- Thumb latch that holds the dust bin in a floor robot. The bin goes in forward (−y) and must click home by itself.
- Datum: robot's centre at floor level; mm.
- Catch: a fixed lip on the robot, inner face y 160.9, lower edge z 71, ceiling z 75.
- The hook rises through a notch in the bin's lid: 12.8 wide, open to the rear from y 154.05; the lid lies at z 68.6 to 70.6.
- Guides on the bin: ribs 18.3 apart at z 47, opening slightly upward; back wall y 143.6 at z 47, leaning away to y 143.4 at z 66; front cover's inner face about y 161.4.
- Window in that cover: 14.6 wide, z 50 to 63, outer face y 163.4. It also limits the travel.
- Spring from below on the middle line at y 151.5: 5.6 outside, its foot on a peg of the front cover, bearing at z 47, pushing up with 2 to 5 N.
- Load: when the bin is pulled, the lip presses forward on the latch with 15 N, three times the weight of a full bin.
- Dusty, sometimes wet; 50,000 a year, thousands of strokes each.

Acetal slides dry on other plastics and doesn't mind water, so the latch needs no grease. It is one injection moulding, hollow from behind, with a 1.6 mm front wall.

The body is 18 mm wide, 19 mm high and 16.9 mm deep. Such a long slider doesn't tilt between its guides, and its back bears on the wall when the bin is pulled.

The hook rises to z 74.2, 3.2 mm above the lip's edge. Its forward side is a ramp of about 36°, so pushing the bin in presses the latch down. A stroke of 3.7 mm brings the hook to z 70.5, 0.5 mm clear. The thumb pad is 9.3 mm high in a 13 mm window, which gives just that stroke. Three small ribs give grip.

The hook is cored but keeps 5.6 mm of web, 6 mm deep. At 15 N and 6 mm of lever it sees about 3 MPa. Two ribs underneath, 1.6 mm high, keep the spring from slipping sideways; fore and aft the peg in its foot holds it.

The model, in CadQuery:

```python
"""Bin latch. A hollow slider; its hook stands behind the top shell's lip until the thumb pushes it down."""

import cadquery as cq

DRAFT = 0.6
BODY_R = 163.5
TOP_Z = 75
BIN_Z = 68.6
LID_T = 2
NICHE_Y, LATCH_FACE, LATCH_Z, LATCH_TRAVEL = 144, 160.65, (47, 66), 3.7


def inward(y, z=0):
    """A workplane at (0, y, z) that extrudes along -y; sketches in (x, z)."""
    return cq.Workplane("XZ", origin=(0, y, z))


def outward(y, z=0):
    """A workplane at (0, y, z) that extrudes along +y; sketches in (z, x)."""
    return cq.Workplane("ZX", origin=(0, y, z))


def rounded(width, height, radius):
    return cq.Sketch().rect(width, height).vertices().fillet(radius)


(z0, z1), face = LATCH_Z, LATCH_FACE
depth = face - (NICHE_Y - 0.25)

# slider body and the two feet below it
body = inward(face, (z0 + z1) / 2).placeSketch(rounded(18, z1 - z0, 1)).extrude(depth, taper=DRAFT)
feet = inward(face, z0 - 0.3).pushPoints([(-3.9, 0), (3.9, 0)]).rect(1.4, 2.6).extrude(depth, taper=DRAFT)

# thumb pad with its grip ridges
pad_z0, pad_z1 = z0 + 3.2 + LATCH_TRAVEL - 0.2, z1 - 3
thumb_pad = (
    outward(face, (pad_z0 + pad_z1) / 2)
    .placeSketch(rounded(pad_z1 - pad_z0, 14, 1.5))
    .extrude(BODY_R - 0.7 - face)
)
ridges = outward(BODY_R - 0.7).pushPoints([(z + 0.6, 0) for z in (55, 57.5, 60)]).rect(1.2, 11).extrude(0.6)

# hook
hook = (
    cq.Workplane("YZ")
    .polyline([
        (face, z1 - 1),
        (face, TOP_Z - 1.7),
        (face - 0.7, TOP_Z - 0.8),
        (face - 6, BIN_Z + LID_T - 0.2),
        (face - 6, z1 - 1),
    ])
    .close()
    .extrude(6, both=True)
)

# pockets in the hook, the slider and the thumb pad
hook_pockets = (
    outward(face - 7, (z1 + TOP_Z) / 2)
    .pushPoints([(0, -2.6), (0, 2.6)])
    .rect(TOP_Z - z1, 3.2)
    .extrude(5, taper=DRAFT)
)
hollow = (
    outward(NICHE_Y - 1, (z0 + z1) / 2)
    .placeSketch(rounded(z1 - z0 - 3.6, 14.6, 0.5))
    .extrude(face - 1.6 - (NICHE_Y - 1), taper=DRAFT)
)
pocket_z0, pocket_z1 = z0 + LATCH_TRAVEL + 4.8, z1 - 4.7
pad_pocket = outward(face - 2, (pocket_z0 + pocket_z1) / 2).rect(pocket_z1 - pocket_z0, 10.6).extrude(2.6)

result = (
    body.union(feet)
    .union(thumb_pad)
    .union(ridges)
    .union(hook)
    .cut(hook_pockets)
    .cut(hollow)
    .cut(pad_pocket)
)
```
